Our pool robot has a rubbery T5 toothed track on each side, teeth inward, 16 mm wide. Its lower run needs wheels to carry it over ridges and steps. You are designing that wheel.

It turns on a fixed post of glass-filled PP, 8 mm across at the foot and tapering slightly. From the post's shoulder, the track lies between 0.6 and 16.6. A 12 mm washer under a screw closes the post at 13.6, and the side cover begins at 19.8; along its lower edge, beside the wheel's rim, a lip reaches in to 17.8. The post's axis is 34.5 mm above the pool's floor; the middle one of three sits 0.5 lower. The track's back, 1 mm thick behind its teeth, should run about 10 mm above the floor.

If the robot rests on the pool's edge full of water, one wheel may carry 100 N. Otherwise it turns slowly both ways, in water with grit and no grease. Yearly need: 120,000.

The height fixes the size: 34.5 − 10 − 1 leaves a radius of 23.5 mm. A T5 wheel with 30 teeth has 23.45; one tooth fewer would lift the track by 0.8 mm. Teeth let it mesh with the track, where a smooth rim would bump over each tooth.

Moulded acetal runs on the post with only water between them. The bore is 8.3 mm at its mouth and tapers as the post does, and at 100 N the pressure is 100 / (8 × 13), about 1 MPa.

The toothed rim is 16.6 wide, to carry the whole track. The hub is only 13 long: it has 0.6 mm of end play, and the washer sinks into the wheel. Pushed fully outward, the rim ends at 0.6 + 16.6 = 17.2, which is 0.6 mm short of the cover's lip. On the inner face, the ribs stand back 1 mm, so the wheel rubs on its hub alone.

A thin web and six ribs join hub and rim, with rounded corners. The mould parts at the wheel's middle, so the teeth draw both ways.

The part in build123d (millimetres):

```python
"""Guide wheel. Carries the track's lower run, which takes the robot over steps and ridges.
z = 0 is its inner face, 0.3 mm off the post's shoulder in the middle of its end play; z points outward, to the washer."""

import math
from build123d import *

WALL = 2.5
FINE_DRAFT = 0.6
RUN = 0.3  # running play of moulded pieces, on the diameter
ROOT_R = 1.2  # in the inside corners of loaded mouldings
PITCH = 5
PITCH_LINE = 0.42
GROOVE_TOP = 3
GROOVE_ROOT = 1.8
GROOVE_DEPTH = 1.25
GUIDE_TEETH = 30
TRACK_LANE = 16.6
GUIDE_W = TRACK_LANE
GUIDE_HUB_L = 13
POST_D = 8
RIB = 1.6
THIN = 2
ADD = Mode.ADD
CUT = Mode.SUBTRACT
MIDDLE = [(0, 0)]


def at_z(z):
    return Plane.XY.offset(z)


def discs(d, places=MIDDLE, bore=0):
    with BuildSketch() as sketch:
        with Locations(*places):
            Circle(d / 2)
            if bore:
                Circle(bore / 2, mode=CUT)
    return sketch.sketch


def spokes(count, inner, outer, width, start=0):
    with BuildSketch() as sketch:
        with PolarLocations((inner + outer) / 2, count, start):
            Rectangle(outer - inner, width)
    return sketch.sketch


def pad(plane, sketch, depth, draft=0, mode=ADD):
    """Extrudes a sketch from a plane; it narrows by the draft as it goes."""
    prisms = [extrude(face, abs(depth), taper=draft, mode=Mode.PRIVATE).solid() for face in sketch.faces()]
    add([plane * (prism if prism.center().Z * depth > 0 else prism.mirror(Plane.XY)) for prism in prisms], mode=mode)


def pockets(plane, sketch, depth):
    """Cuts drafted pockets from a plane, with all their inside corners rounded."""
    for face in sketch.faces():
        rounded = face.fillet_2d(ROOT_R + 0.5, face.vertices()) if len(face.edges()) > 1 else face
        prism = extrude(rounded, abs(depth), dir=(0, 0, 1), taper=FINE_DRAFT, mode=Mode.PRIVATE).solid()
        prism = prism.fillet(ROOT_R, prism.faces().sort_by(Axis.Z)[-1].edges())
        add(plane * (prism if depth > 0 else prism.mirror(Plane.XY)), mode=CUT)


def sectors(d, hub, ribs, start=0):
    """What a hub and its ribs leave free in a bore."""
    with BuildSketch() as sketch:
        Circle(d / 2)
        add(hub, mode=CUT)
        add(spokes(ribs, 1, d, RIB, start), mode=CUT)
    return sketch.sketch


def pulley_r(teeth):
    return teeth * PITCH / math.pi / 2 - PITCH_LINE


def toothed(teeth):
    r = pulley_r(teeth)
    with BuildSketch() as sketch:
        Circle(r)
        with PolarLocations(r, teeth):
            flare = GROOVE_TOP - GROOVE_ROOT / 2
            Polygon((-GROOVE_DEPTH, -GROOVE_ROOT / 2), (GROOVE_DEPTH, -flare), (GROOVE_DEPTH, flare), (-GROOVE_DEPTH, GROOVE_ROOT / 2), align=None, mode=CUT)
    return sketch.sketch


def rim_bore(teeth):
    return 2 * (pulley_r(teeth) - GROOVE_DEPTH - THIN)


middle, rim_d = at_z(GUIDE_W / 2), rim_bore(GUIDE_TEETH)
with BuildPart() as wheel:
    for s, hub in ((-1, -GUIDE_W / 2), (1, GUIDE_HUB_L - GUIDE_W / 2)):
        pad(middle, toothed(GUIDE_TEETH), s * GUIDE_W / 2, FINE_DRAFT)
        pockets(middle.offset(hub), sectors(rim_d, discs(POST_D + 2 * WALL), 6), s * THIN / 2 - hub)
    pad(at_z(GUIDE_HUB_L), discs(rim_d + 0.2), GUIDE_W, -FINE_DRAFT, CUT)
    pad(Plane.XY, discs(rim_d + 0.2, bore=POST_D + 2 * WALL - 0.2), 1, mode=CUT)  # it bears on its hub alone
    pad(Plane.XY, discs(POST_D + RUN), GUIDE_W, FINE_DRAFT, CUT)

result = wheel.part
```
